Please design the boss that joins a sloping frame member to the upright side of a foot block. The measuring machine takes six, three left and three right, and we'd like one part for both hands.

Measure from the block's face, on the axis of its 12 mm reamed hole, which is 6.35 deep. Around that hole are three M4 threads on a 31 mm circle, at 60°, 180° and 300° from the x direction.

The member ends in a flat lug, 11.7 thick at its M5 bolt. The lug's face is square to a line that leans 44° from the boss axis toward x. The bolt meets that face 24.2 out from the block and 4.9 along x. The member pulls or pushes with 120 N, parallel to the face and 12.7 beyond it. The bolt is 20 long.

Most of this part is round, so it is turned from 6061-T6, and only the slanted seat and the holes are milled.

A spigot of 11.96 x 4 mm centres it in the block. The 40 mm flange, 6 thick, takes the three M4 screws. The body is 22 mm in diameter, which leaves 1 mm beside their 7 mm heads.

The end is rounded and then cut by one plane at 44°, which is the lug's seat. An M5 thread 10 mm deep stands square to it; the bolt uses 20 − 11.7 = 8.3.

The member's line passes 29 mm from the body's root, so 120 N bends it with 3.5 N m. On a 22 mm round that is about 3 MPa.

Seat and screw holes are symmetrical about the plane in which the seat leans. One part therefore serves left and right.

CAD program (OpenSCAD, mm):

```openscad
// Pivot boss.

$fn = 96;

PITCH = 0.8;      // M5
TAP_DRILL = 4.2;  // M5
CLEARANCE = 4.5;  // M4
POINT = 0.5 / tan(59);  // height of a drill's point per diameter

DIAGONAL_ANGLE = 46;
BOSS_FLANGE_D = 40;
BOSS_FLANGE_T = 6;
BOSS_D = 22;
BOSS_FLAT = 7;
BOSS_PILOT_D = 12;
BOSS_PILOT_L = 4;
BOSS_PCD = 31;
BOSS_SCREWS = [60, 180, 300];
BOSS_DOME = 10;
BOSS_PILOT = BOSS_PILOT_D - 0.04;
BOSS_L = 19.2089;  // block's side to the centre of the dome
CHAMFER = 0.5;
eps = 0.01;

// Blind tapped hole that enters at the origin and runs down.
module tapped(size, depth) {
    core = TAP_DRILL;             // drill size
    drilled = depth + 3 * PITCH;  // depth of the drill's full diameter
    rotate_extrude()
        polygon([
            [0, eps],
            [0, -drilled - POINT * core],
            [core / 2, -drilled],
            [core / 2, -depth],
            [size / 2, -depth],
            [size / 2, eps]
        ]);
}

module boss_seat() {
    translate([0, 0, BOSS_L])
        rotate([0, 90 - DIAGONAL_ANGLE, 0])
            translate([0, 0, BOSS_FLAT])
                children();
}

module boss_body() {
    pilot_r = BOSS_PILOT / 2;
    flange_r = BOSS_FLANGE_D / 2;
    head_r = BOSS_D / 2;
    rotate_extrude()
        polygon(concat(
            [
                [0, -BOSS_PILOT_L],
                [pilot_r - CHAMFER, -BOSS_PILOT_L],
                [pilot_r, -BOSS_PILOT_L + CHAMFER],
                [pilot_r, 0],
                [flange_r, 0],
                [flange_r, BOSS_FLANGE_T - CHAMFER],
                [flange_r - CHAMFER, BOSS_FLANGE_T],
                [head_r, BOSS_FLANGE_T]
            ],
            [for (a = [0:3:90])
                [head_r - BOSS_DOME + BOSS_DOME * cos(a),
                 BOSS_L + head_r - BOSS_DOME + BOSS_DOME * sin(a)]],
            [[0, BOSS_L + head_r]]
        ));
}

module pivot_boss() {
    difference() {
        boss_body();

        boss_seat() {
            translate([-BOSS_D, -BOSS_D, 0])
                cube([2 * BOSS_D, 2 * BOSS_D, BOSS_D]);
        }
        boss_seat() tapped(5, 10);

        for (a = BOSS_SCREWS)
            rotate([0, 0, a])
                translate([BOSS_PCD / 2, 0, -eps])
                    cylinder(d = CLEARANCE, h = BOSS_FLANGE_T + 2 * eps);
    }
}

pivot_boss();
```
